Parts dropped on a conveyor's infeed can roll back and fall behind its tail roller. A rubber skirt stops them, and this piece carries the skirt across the belt.

Datum: tail roller's axis in its middle setting; distances behind it and above it.
- To hang from: the foot of a stainless back wall, a level sheet with its underside at 107 above, reaching from 57 to 94 behind. An end cover stands at 93 behind.
- Rails on both sides, 350 mm apart.
- Skirt: rubber, 2 mm thick and 98 mm long down its slope, with three M6 screws 140 mm apart, 10 mm from its upper edge. A clamping strip 20 mm wide lies on it.
- The skirt slopes down at 35 degrees, toward the goods. Its lower edge ends just over the belt, which runs 42 above the axis, and about 24 in front of it.
- Every cleat lifts that edge lightly. 300 a year.

This is a folded angle: one leg to hang from, the other at the skirt's slope. I use 1.5 mm stainless 304, the same as the wall it hangs from, so it can be spot-welded underneath with no screws through the wall's foot and no coating to burn.

The level leg is 24 mm long, enough for a row of spots, and stops 3 mm short of the end cover. The sheet then bends down by 35 degrees, 66 mm behind the axis. The sloping leg is 32 mm long. Its three 6.6 mm holes lie 22 mm from the bend, so that the 20 mm clamping strip sits wholly on flat metal, clear of the bend's radius. From the screws the skirt goes on for 88 mm, down to just over the belt.

At 348 mm the holder leaves 1 mm to each rail. Cleats only flick the rubber, so one bend gives stiffness enough.

CAD program (build123d, mm):

```python
"""Skirt holder. Welded under the back wall's foot.
x runs backward from a point 590 in front of the tail roller's axis (middle setting); z = 0 is at the axis's height."""

import math
from build123d import *

HALF = 200  # middle to the outer face of a rail
RAIL_W = 25
RAIL_UP = 107
INNER = HALF - RAIL_W
TAIL_END = 683
COVER_T = 1.5
SKIRT_X = 656
SKIRT_SLOPE = 35
SKIRT_LAP = 20
SKIRT_PITCH = 140


def polar(r, angle, centre=(0, 0)):
    return centre[0] + r * math.cos(math.radians(angle)), centre[1] + r * math.sin(math.radians(angle))


def side(y):
    """A sketch plane in x and z; a negative amount extrudes it toward +y."""
    return Plane.XZ.offset(-y)


def round_z(spots, d, z0, z1, mode=Mode.SUBTRACT):
    with Locations(*[(x, y, (z0 + z1) / 2) for x, y in spots]):
        Cylinder(d / 2, abs(z1 - z0), mode=mode)


def folded(t, *points):
    """Section of a sheet with bends of inside radius t, through the corners of its middle line."""
    with BuildSketch() as section:
        with BuildLine():
            FilletPolyline(*points, radius=1.5 * t)
        trace(line_width=t)
    return section.sketch


SKIRT_HALF, HOLDER_Z = INNER - 1, RAIL_UP - COVER_T / 2
SKIRT_SCREWS = [(0, k * SKIRT_PITCH) for k in (-1, 0, 1)]
SKIRT_AT = polar(SKIRT_LAP + 2, 180 + SKIRT_SLOPE, (SKIRT_X, HOLDER_Z))  # the row of screws
HOLDER_LINE = [polar(SKIRT_LAP / 2, 180 + SKIRT_SLOPE, SKIRT_AT), (SKIRT_X, HOLDER_Z), (TAIL_END - 3, HOLDER_Z)]
SKIRT_SEAT = Pos(SKIRT_AT[0], 0, SKIRT_AT[1]) * Rot(0, -SKIRT_SLOPE, 0) * Pos(0, 0, COVER_T / 2)

with BuildPart() as holder:
    extrude(side(0) * folded(COVER_T, *HOLDER_LINE), amount=SKIRT_HALF, both=True)
    with Locations(SKIRT_SEAT):
        round_z(SKIRT_SCREWS, 6.6, -2 * COVER_T, COVER_T)

result = holder.part
```
